- Job: hold down the spring of a toy robot's waist joint, which clicks as the torso turns.
- Datum: the joint's grooved face, z = 0, on the axis of a fixed post.
- Post: 8 mm diameter up to z = 3.0, then a 5.5 mm neck, slightly tapered, to its tip at z = 9.3. A 2.6 × 12 thread-forming screw with a 4.9 mm head goes into the tip.
- Spring: 10.6 mm outside, 8.6 mm inside, 10 mm long when free. Fitted, it stands from z = 2.0 to 8.5.
- Click ring under the spring: its skirt, 11.4 to 13.4 mm in diameter, ends at z = 7.7. It rises 0.5 mm at each click and must be stopped after 0.8 mm.
- Loads: 16 to 18 N from the spring; 50 N through the skirt when a child pulls the torso up.
- Indoors, greased.
- 30,000 a year.

The cap has to seat the spring, guide it and stop the ring. I mould it in acetal, which slides well where the coils rub.

A disc 13.4 mm across has its underside at z = 8.5. That sets the spring's length and stops the skirt after 0.8 mm.

Below the disc an 8.3 mm sleeve reaches down to z = 3.2. It fills the spring's 8.6 mm bore with 0.15 mm a side and ends 0.2 mm above the post's shoulder. Its socket slides over the neck and bottoms on the post's tip, so the screw clamps plastic on plastic and the spring's force doesn't depend on tightening.

The floor under the screw's head is 1.8 mm thick. On the free spring the cap sits 3.5 mm high, and the screw still reaches 12 − 1.8 − 3.5 = 6.7 mm into the post. It bites while the spring is slack and draws the cap down.

CAD program (CadQuery, mm):

```python
"""Spring cap. The waist spring's seat."""

import math
import cadquery as cq

DRAFT = 1.0
FIT_DRAFT = 0.6
LEAD_IN = 0.4
CLEAR_D = 2.9
WELL_FLOOR = 1.8
SPIGOT = 0.8
POST_D, POST_NECK_D, POST_SHOULDER = 8.0, 5.5, 3.0  # above its shoulder the post guides the sleeve of the spring's seat
RING_THICK = 2.0
SPRING_FITTED = 6.5
SPRING_SEAT_D = 13.4
CLICK_STACK = RING_THICK + SPRING_FITTED
POST_HIGH = CLICK_STACK + SPIGOT


def slope(degrees):
    return math.tan(math.radians(degrees))


def rod(z, long, d, draft=0.0):
    """A cylinder about z of diameter d at its start; with draft it widens along the way."""
    return turned([(0, z), (d / 2, z), (d / 2 + long * slope(draft), z + long), (0, z + long)])


def turned(profile):
    """A profile of (radius, z), revolved about z."""
    return cq.Workplane("XZ").polyline(profile).close().revolve(360, (0, 0, 0), (0, 1, 0))


def peg(z0, z1, d, draft=FIT_DRAFT):
    """A round peg about z that narrows from z0 to its chamfered tip at z1."""
    r, back = d / 2 - abs(z1 - z0) * slope(draft), math.copysign(LEAD_IN, z1 - z0)
    return turned([(0, z0), (d / 2, z0), (r, z1 - back), (r - LEAD_IN, z1), (0, z1)])


def socket(z0, z1, d, draft=0.0, lead_in=LEAD_IN):
    """A bore about z from its chamfered mouth at z0; with draft it narrows to d at z1."""
    r = d / 2 + abs(z1 - z0) * slope(draft)
    return turned([(0, z0), (r + lead_in, z0), (r, z0 + math.copysign(lead_in, z1 - z0)), (d / 2, z1), (0, z1)])


def spring_sleeve():
    """It stands on the spring's seat and guides the spring."""
    return peg(CLICK_STACK, POST_SHOULDER + 0.2, POST_D + 0.3)


def post_socket():
    """Room in that sleeve for the post's neck, and for the screw's shank."""
    neck = socket(POST_SHOULDER + 0.2, POST_HIGH, POST_NECK_D + 0.15, FIT_DRAFT, 0.3)
    return neck.union(rod(POST_HIGH, WELL_FLOOR, CLEAR_D))


result = (
    rod(CLICK_STACK, SPIGOT + WELL_FLOOR, SPRING_SEAT_D, -DRAFT)
    .union(spring_sleeve())
    .cut(post_socket())
)
```
